- Middle gear of a toy's three-stage reduction: slowed 2.25:1 from its driver, it drives the last gear at 2.5:1.
- Runs on a fixed 1.2 mm pin along y. Datum: that pin and the case's joint plane, y = 0; mm.
- Driver: acetal pinion, 8 teeth, module 0.5, 25°, shift +0.3, 6.4 away, y = 0.7 to 2.8. A wheel of 4.4 radius on the same axis fills y = -1 to 0.7.
- Driven: acetal, 20 teeth, shift -0.3, 6.9 away, y = 3.35 to 6.6. Under overload it moves back 0.5 to slip, and 0.75 at most, where the case stops it; it must stay in mesh.
- A shaft collar, 3.4 across, lies on the driven gear's axis up to y = 3.35.
- Case faces at this pin: y = -1.4 and 7.2. Behind the driven gear the case lies at y = 7.35.
- Torque up to 22 N·mm, 267 rpm, grease. 100,000 a year.

With acetal on both sides, this one is PA6.

The 18-tooth gear sits at y = 0.95 to 2.75, behind the driver's wheel and inside the pinion's width. At 9.7 mm across it passes the shaft collar by 0.35. At its pitch radius of 4.5 mm, 22 N·mm is 5 N, and one tooth sees 5/(1.8 x 0.5 x 0.26) = 21 MPa.

In front only a slim hub fits, because the neighbouring wheel comes within 2 mm of the pin. I make it 3.4 across, which leaves 0.3.

The 8-tooth pinion runs on to y = 7.1. That is exactly where the driven gear's back edge stands after moving 0.5, so the mesh keeps its full width while it slips. At the 0.75 stop the gear stands 0.25 past the pinion's end, and 3.0 of its 3.25 mm still mesh. A positive shift thickens the small teeth at the root.

It is one injection moulding, drawn along the pin, with 0.1 mm of float at each end.

The part in build123d (millimetres):

```python
"""Idler."""

import math
from build123d import *

def tan(angle):
    return math.tan(math.radians(angle))


def polar(radius, angle):
    return radius * math.cos(math.radians(angle)), radius * math.sin(math.radians(angle))


DRAFT = 1.0
END_PLAY = 0.1  # of each running gear, a side
SPUR_FORM = (0.5, 25)
PINION_TEETH = 8
IDLER_TEETH = 18
SHIFT, PINION_ADDENDUM = 0.3, 0.8
PINION_DEDENDUM = 1.35
GEAR_DEDENDUM = 1.2
PINION_THIN = 0.07
GEAR_THIN = 0.06
IDLER_Y, IDLER_END_Y = (0.95, 2.75), 7.1
GEAR_HUB_D = 3.4
GEAR_BORE = 1.35
CASE_FRONT_Y = -1.4


class Round(BasePartObject):
    """A boss, pin or hole along y: d across at y0, and narrower by its draft at y1."""

    def __init__(self, d, y0, y1, draft=0.0, mode=Mode.ADD):
        plane, length = Plane((0, y0, 0), x_dir=(1, 0, 0), z_dir=(0, y1 - y0, 0)), abs(y1 - y0)
        solid = Solid.make_cone(d / 2, d / 2 - length * tan(draft), length, plane) if draft else Solid.make_cylinder(d / 2, length, plane)
        super().__init__(part=solid, mode=mode)


def across(y):
    """The plane for a sketch in (x, z); a positive extrusion runs toward -y."""
    return Plane.XZ.offset(-y)


def teeth(y, form, count, shift, addendum, dedendum, thin):
    """The section of an involute gear with round roots, with a tooth on +x."""
    module, pressure_angle = form
    pitch = module * count / 2
    base, tip, root = pitch * math.cos(math.radians(pressure_angle)), pitch + module * (addendum + shift), pitch - module * (dedendum - shift)
    thickness = module * (math.pi / 2 + 2 * shift * tan(pressure_angle)) - thin

    def involute(r):
        return math.tan(angle := math.acos(min(base / r, 1))) - angle

    def flank(r, tooth, side):
        return polar(r, 360 * tooth / count + side * math.degrees(thickness / (2 * pitch) + involute(pitch) - involute(r)))

    radii = (base, base + 0.4 * (tip - base), tip)
    with BuildSketch(across(y)) as section:
        with BuildLine():
            for k in range(count):
                for side in (-1, 1):
                    ThreePointArc(*[flank(r, k, side) for r in radii])
                ThreePointArc(flank(tip, k, -1), polar(tip, 360 * k / count), flank(tip, k, 1))
                ThreePointArc(flank(base, k, 1), polar(root, 360 * (k + 0.5) / count), flank(base, k + 1, -1))
        make_face()
    return section.sketch


def pinion(y):
    return teeth(y, SPUR_FORM, PINION_TEETH, SHIFT, PINION_ADDENDUM, PINION_DEDENDUM, PINION_THIN)


def gear(y, count):
    return teeth(y, SPUR_FORM, count, -SHIFT, 1, GEAR_DEDENDUM, GEAR_THIN)


GEAR_START_Y = CASE_FRONT_Y + END_PLAY

with BuildPart() as idler:
    extrude(gear(IDLER_Y[1], IDLER_TEETH), amount=IDLER_Y[1] - IDLER_Y[0], dir=(0, -1, 0))
    extrude(pinion(IDLER_END_Y), amount=IDLER_END_Y - IDLER_Y[1], dir=(0, -1, 0))
    Round(GEAR_HUB_D, IDLER_Y[0], GEAR_START_Y, DRAFT)
    Round(GEAR_BORE, IDLER_END_Y, GEAR_START_Y, mode=Mode.SUBTRACT)

result = idler.part
```
